Behind the left motor's cowl, the air has to be led smoothly on to the top of the wing. We need a fairing for that; it carries no motor load, only about 5 N of air load at 20 m/s.

Datum is the propeller's axis, y aft and z up. In front stands a bulkhead whose rear face is at y -184; the section there is 118 mm wide and rises 59 mm. The wing's leading edge is at y -183 and its chord line 7 mm below the axis. Its upper surface is 30 mm above the axis at y -50 and about 25 mm at y 10. The lower nacelle ends at z -7.1. The wing skin is only 0.9 mm thick, with ribs under it centred at x ±34.4.

It stays on for life, in sun and rain. Sixty a year, painted with the rest.

With so little load, weight decides: the shell is 1.0 mm. Its crown falls from 59 mm at the front until it meets the wing's back near y 16.

Run out to that line, it would end in a feather edge that chips. I cut it off at y 5, where it still has some height, and taper it in plan to a tail 14 mm wide with rounded corners.

The underside is cut to the wing's own surface with 0.14 mm for adhesive. A thin front wall gives a flat land on the bulkhead, since the edge of the shell alone would hardly hold. Two 2 mm webs run from there back to y -95 and stand on the skin close beside the ribs, so a hand pressing on the crown doesn't dent the wing between them.

The seat follows a cambered, tapering wing. Powder printing in PA12 makes it directly.

The model, in FreeCAD:

```python
"""Nacelle top left."""

import math
import FreeCAD as App
import Part
from FreeCAD import Vector

GLUE = 0.1
ROOT_X = 135
WING = [(ROOT_X, -183, 177, 47, 0), (1225, -183, 82, 38, 0)]
CAMBER, FLAT_FROM, EDGE = 0.042, 0.17, 0.6  # shares of the chord; half the trailing edge
NACELLE_X, NACELLE_Z, NACELLE_WEB = 328, 7, 36
NACELLE = [(-262, 33, -33, 33, 0, 2, 2), (-257, 43, -44, 43, 0, 2, 2), (-245, 52, -54, 52, 0, 2.1, 2.1), (-220, 57, -60, 58, 0, 2.1, 2.1),
           (-185, 59, -62, 59, 0, 2.1, 2.1), (-120, 56, -58, 52, 0, 2.1, 2.1), (-50, 45, -48, 39, 0, 2, 2), (10, 31, -34, 26, 0, 2, 2), (60, 14, -16, 9, 0, 2, 2)]
COWL_Y = -187
NACELLE_TOP_WALL, BULKHEAD, OUTLET_Y = 1.0, 3, 5


def spline(points, start, end):
    """A smooth cubic edge through points, one unit of parameter apart, with the given end derivatives."""
    count = len(points)
    factors, terms = [0], [start]
    for i in range(1, count - 1):
        factors.append(1 / (4 - factors[-1]))
        terms.append(((points[i + 1] - points[i - 1]) * 3 - terms[-1]) * factors[-1])
    slopes = [end]
    for factor, term in zip(factors[::-1], terms[::-1]):
        slopes.append(term - slopes[-1] * factor)
    slopes = slopes[::-1]
    poles = [points[0], points[0] + start * (1 / 3)]
    for i in range(1, count - 1):
        poles.append((points[i] + slopes[i] * (1 / 3)) * 2 - points[i + 1] + slopes[i + 1] * (1 / 3))
    poles += [points[-1] - end * (1 / 3), points[-1]]
    curve = Part.BSplineCurve()
    curve.buildFromPolesMultsKnots(poles, [4] + [1] * (count - 2) + [4], [float(i) for i in range(count)], False, 3)
    return curve.toShape()


def eased(rows, count, sizes):
    """More rows, on curves that pass through the given ones and never overshoot them."""
    steps = [max(abs(v - u) for u, v in zip(a[:sizes], b[:sizes])) ** 0.6 for a, b in zip(rows, rows[1:])]
    rates = [[(v - u) / h for u, v in zip(a, b)] for a, b, h in zip(rows, rows[1:], steps)]
    slopes = [rates[0], *([2 * p * q / (p + q) if p * q > 0 else 0 for p, q in zip(a, b)] for a, b in zip(rates, rates[1:])), rates[-1]]
    out = []
    for i in range(count):
        s, k = i * sum(steps) / (count - 1), 0
        while k < len(steps) - 1 and s > steps[k]:
            s, k = s - steps[k], k + 1
        t, h = s / steps[k], steps[k]
        out.append(tuple((1 + 2 * t) * (1 - t) ** 2 * a + t * (1 - t) ** 2 * h * p + t * t * (3 - 2 * t) * b + t * t * (t - 1) * h * q
                         for a, b, p, q in zip(rows[k], rows[k + 1], slopes[k], slopes[k + 1])))
    return out


def quarter(fullness, count=7):
    """Evenly spaced points on a quarter of a superellipse, from its crown to its side."""
    fine = [(math.sin(k * math.pi / 400) ** (2 / fullness), math.cos(k * math.pi / 400) ** (2 / fullness)) for k in range(200)] + [(1, 0)]
    run = [0]
    for a, b in zip(fine, fine[1:]):
        run.append(run[-1] + math.dist(a, b))
    out = [fine[0]]
    for j in range(1, count):
        s = run[-1] * j / count
        i = max(k for k, r in enumerate(run) if r <= s)
        out.append(tuple(u + (v - u) * (s - run[i]) / (run[i + 1] - run[i]) for u, v in zip(fine[i], fine[i + 1])))
    return out + [fine[-1]]


def half_section(back, belly, half, widest, above, below):
    """Points from the back round the left side to the belly."""
    return [widest + Vector(half * u, 0, 0) + (end - widest) * v
            for end, points in ((back, quarter(above)), (belly, quarter(below)[-2::-1])) for u, v in points]


def sections(rows, count):
    return [half_section(Vector(0, y, z1), Vector(0, y, z0), half, Vector(0, y, mid), above, below)
            for y, half, z0, z1, mid, above, below in eased(rows, count, 4)]


def inward(grid, wall):
    """The sections of the surface that lies one wall further in."""
    out = []
    for i, row in enumerate(grid):
        before, after = grid[max(i - 1, 0)], grid[min(i + 1, len(grid) - 1)]
        rounds = [Vector(1, 0, 0), *(b - a for a, b in zip(row, row[2:])), Vector(-1, 0, 0)]
        normals = [t.cross(b - a).normalize() for t, a, b in zip(rounds, before, after)]
        flat = [Vector(n.x, 0, n.z) for n in normals]
        out.append([p - n * (wall / n.dot(n)) for p, n in zip(row, flat)])
    return out


def lofted(grid):
    """A whole body through half sections."""
    wires = []
    for row in grid:
        start = Vector((row[1] - row[0]).Length, 0, 0)
        end = Vector(-(row[-1] - row[-2]).Length, 0, 0)
        left = spline(row, start, end)
        right = spline([Vector(-p.x, p.y, p.z) for p in row[::-1]], end, start)
        wires.append(Part.Wire([left, right]))
    return Part.makeLoft(wires, True, False, False, 8)


def nacelle(wall=0):
    grid = sections(NACELLE, 18)
    return lofted(inward(grid, wall) if wall else grid)


def station(rows, x):
    """The row of a straight-tapered panel at x."""
    share = (x - rows[0][0]) / (rows[1][0] - rows[0][0])
    return tuple(a + (b - a) * share for a, b in zip(*rows))


def foil_point(row, camber, side, share, wall=0):
    """A point of a four-digit NACA section, on its upper (1) or lower (-1) side, one wall inside."""
    x, lead, trail, depth, lift = row

    def at(s):
        if camber and side < 0 and FLAT_FROM < s < 1:  # the wing's underside is flat
            return at(FLAT_FROM) + (at(1) - at(FLAT_FROM)) * ((s - FLAT_FROM) / (1 - FLAT_FROM))
        half = 5 * depth * (0.2969 * s ** 0.5 - 0.126 * s - 0.3516 * s ** 2 + 0.2843 * s ** 3 - 0.1036 * s ** 4) + EDGE * s
        mean = camber * (trail - lead) * (s / 0.2 - (s / 0.4) ** 2 if s < 0.4 else (0.2 + 0.8 * s - s * s) / 0.36)
        return Vector(x, lead + (trail - lead) * s, lift + mean + side * half)

    if not share:
        return at(0) + Vector(0, wall, 0)
    along = (at(share) - at(share - 1e-7)).normalize()
    return at(share) + Vector(0, along.z, -along.y) * (side * wall)


def foil_edge(row, camber, side, wall=0):
    points = [foil_point(row, camber, side, (k / 14) ** 2, wall) for k in range(15)]
    return spline(points, Vector(0, 0, points[1].z - points[0].z), points[-1] * 1.5 - points[-2] * 2 + points[-3] * 0.5)


def foil_wire(row, camber, wall=0):
    """A closed section."""
    upper, lower = (foil_edge(row, camber, side, wall) for side in (1, -1))
    trailing = Part.LineSegment(upper.valueAt(upper.LastParameter), lower.valueAt(lower.LastParameter)).toShape()
    return Part.Wire([upper, trailing, lower])


def wing(x0, x1, wall=0):
    return Part.makeLoft([foil_wire(station(WING, x), CAMBER, wall) for x in (x0, x1)], True, False, False, 8)


def make_nacelle_top_left():
    """The fairing above the wing, with two webs that stand on the skin; it has a front wall that is bonded to the bulkhead."""
    chord, back, wall = -NACELLE_Z, COWL_Y + BULKHEAD, NACELLE_TOP_WALL
    # the top ends before it runs out to a feather edge
    z0 = chord + GLUE
    corners = [Vector(-88, back + GLUE, z0), Vector(88, back + GLUE, z0), Vector(7, OUTLET_Y, z0), Vector(-7, OUTLET_Y, z0)]
    region = Part.Face(Part.makePolygon(corners + corners[:1])).extrude(Vector(0, 0, 300 - z0))
    region = region.makeFillet(6, [e for e in region.Edges if e.BoundBox.ZLength > 1 and abs(e.CenterOfMass.y - OUTLET_Y) < 0.01])

    webs = [Part.makeBox(2, 400, 400, Vector(x, -95 - 400, -200)) for x in (-NACELLE_WEB - 2, NACELLE_WEB)]
    front = Part.makeBox(400, 400, 400, Vector(-200, back + wall - 400, -200))
    fairing = nacelle().common(region)
    fairing = fairing.cut(nacelle(wall).cut(webs + [front]))
    fairing = fairing.cut(wing(NACELLE_X - 80, NACELLE_X + 80, -0.14).translated(Vector(-NACELLE_X, 0, -NACELLE_Z)))
    return max(fairing.Solids, key=lambda s: s.Volume)


result = make_nacelle_top_left()
Part.show(result)
```
